This frame supports the rear of a survey drone's equipment deck and holds the fuselage's shape beneath a large top hatch.

Measure from the deck's underside on the centre plane. The deck is flat and 132 mm wide. At this station the inside of the 1.1 mm plastic fuselage skin is about 165 mm wide at deck level and reaches 87 mm down at the keel, with full, rounded flanks. Each side closes in by about 0.1 mm for every millimetre aft. Nothing may stand above the deck's underside.

Allow 15 N downward from the avionics at 3 g. Mass matters, as the aircraft is already heavy. Conditions are damp, from -20 to 40 °C, and we need 100 a year.

Fifteen newtons is little for a frame this deep, so I aim for stiffness at low mass. I laser-cut it from 3 mm plywood, which needs no form tool and bonds well to skin and deck. It needs varnish against damp.

The outline follows the skin with room for adhesive. A laser leaves square edges while the fuselage narrows aft, so I cut the whole outline to the narrower rear face; the front face simply has a slightly thicker bond line. The top is straight and meets the deck's underside.

Two windows, each 55 x 54 mm with 18 mm corners, save about 11 g. Between them a 10 mm post carries the middle of the deck down to the keel, and a 12 mm strip remains above them. Their large radii keep material in the lower corners, where the skin curves inward. The top edge also has two notches, 10 mm wide and 3 deep, which leave 9 mm of the strip there. They clear nothing: the screws of the avionics' rubber mounts lie on the same lines, 26 mm either side of the centre, but 21 mm behind the frame. Both notches should be left out before it is cut, which keeps the strip 12 mm deep and the bond to the deck unbroken.

The part in build123d (millimetres):

```python
"""Deck bulkhead. In the finished part x runs across from the centre plane, y up from the ground and z forward
from the rear face; the deck's underside is at y = 220."""

import math
from bisect import bisect
from functools import cache
from build123d import *

SUB = Mode.SUBTRACT
Z = Vector(0, 0, 1)
SIDES = (1, -1)
SHELL = 1.1
BOND = 0.18
PLY = 3
WAIST = 222
POD = [(0, 5, 216, 227, 2, 2), (5, 21, 203, 242, 2.3, 2.1), (20, 38, 185, 261, 2.7, 2.3), (50, 54, 165, 279, 3.3, 2.6),
       (90, 67, 151, 293, 3.7, 3), (160, 81, 139, 306, 4.1, 3.4), (280, 91, 132, 315, 4.6, 3.8),
       (400, 95, 129, 313, 5.2, 3.8), (520, 94, 128, 305, 5.3, 3.8), (640, 84, 132, 291, 4.7, 3.6),
       (760, 64, 148, 277, 3.7, 3.2), (880, 47, 170, 265, 3.1, 2.9), (1000, 38, 184, 260, 2.8, 2.8),
       (1165, 32, 193, 257, 2.5, 2.4), (1225, 29, 196, 255, 2.2, 2.2), (1250, 24, 201, 250, 2.1, 2.1)]
POD_DRAFT = 2  # crown and keel fall away from the seam between the halves
BULKHEADS = dict(nose=52, battery=248.5, gear=334, wing=379, camera=573, deck=640, tail=890, fin=1044.5)
DECK_Z = 220
AVIONICS_DAMPERS = (52, 84)
CAMERA_Y = 462


def grid(size, y=0):
    return [(i * size[0] / 2, y + j * size[1] / 2) for j in (-1, 1) for i in (-1, 1)]


def outline(corners, radius=0):
    face = Face(Wire.make_polygon([(*c, 0) for c in corners]))
    face = face if face.normal_at().Z > 0 else Face(Wire.make_polygon([(*c, 0) for c in corners[::-1]]))
    return face.fillet_2d(radius, face.vertices()) if radius else face


def oblong(us, vs, radius=0):
    return outline([(us[0], vs[0]), (us[1], vs[0]), (us[1], vs[1]), (us[0], vs[1])], radius)


def faired(rows, at, spacing=float):
    """The row at a station, on curves that pass through the rows without overshoot."""
    knots = [spacing(r[0]) for r in rows]
    rates = [[(v - u) / (t1 - t0) for u, v in zip(a[1:], b[1:])] for a, b, t0, t1 in zip(rows, rows[1:], knots, knots[1:])]
    slopes = [rates[0], *([2 * p * q / (p + q) if p * q > 0 else 0 for p, q in zip(a, b)] for a, b in zip(rates, rates[1:])), rates[-1]]
    k = min(max(bisect(knots, spacing(at)) - 1, 0), len(rates) - 1)
    h = knots[k + 1] - knots[k]
    t = (spacing(at) - knots[k]) / h
    return (at, *((1 + 2 * t) * (1 - t) ** 2 * a + t * (1 - t) ** 2 * h * p + t * t * (3 - 2 * t) * b + t * t * (t - 1) * h * q
                  for a, b, p, q in zip(rows[k][1:], rows[k + 1][1:], slopes[k], slopes[k + 1])))


def steps(a, b, count):
    return [a + (b - a) * k / (count - 1) for k in range(count)]


@cache
def pod_row(y):
    return faired(POD, y, math.sqrt)


def pod_ray(y, turn):
    """x + iz on the pod's section, at an angle from the left waist over the crown."""
    _, half, keel, top, above, below = pod_row(y)
    c, s = math.cos(turn), math.sin(turn)
    high, power = (top - WAIST, above) if s > 0 else (WAIST - keel, below)
    reach = (abs(c) ** power + abs(s) ** power) ** (-1 / power)
    return complex(half * c * reach, WAIST + (high - math.tan(math.radians(POD_DRAFT)) * half * abs(c) * reach) * s * reach)


def pod_point(y, turn, inset=0):
    at, along = pod_ray(y, turn), pod_ray(y, turn + 0.001) - pod_ray(y, turn - 0.001)
    out = -1j * along / abs(along)
    return at - out * inset * math.hypot(1, ((pod_ray(y + 0.1, turn) - at) / out).real / 0.1)


def spline(points, tangents=None):
    return Edge.make_spline(points, tangents, parameters=list(range(len(points))), scale=False)


def pod_section(y, inset=0):
    edges = []
    for side in SIDES:
        points = [Vector(p.real, y, p.imag) for p in (pod_point(y, side * turn, inset) for turn in steps(0, math.pi, 25))]
        edges.append(spline(points, [Z * (sign * (points[1].Z - points[0].Z)) for sign in SIDES]))
    return Wire(edges)


def pod_face(y, inset):
    return Plane.XZ.to_local_coords(Pos(0, -y, 0) * Face(pod_section(y, inset)))


def bulkhead(name, top, windows, *arms, thick=PLY):
    """A plywood frame cut to the narrower of its two stations"""
    y = BULKHEADS[name] + thick * (BULKHEADS[name] > CAMERA_Y)
    with BuildPart() as plate:
        with BuildSketch():
            add([pod_face(y, SHELL + BOND), *arms])
            add(oblong((-120, 120), (top, 400)), mode=SUB)
            add(windows, mode=SUB)
        extrude(amount=thick, dir=Z)
    return plate.part


result = bulkhead('deck', DECK_Z, [oblong((s * 5, s * 60), (154, DECK_Z - 12), 18) for s in SIDES] + [oblong((x - 5, x + 5), (DECK_Z - 3, 230), 2) for x, _ in grid(AVIONICS_DAMPERS)[:2]])
```
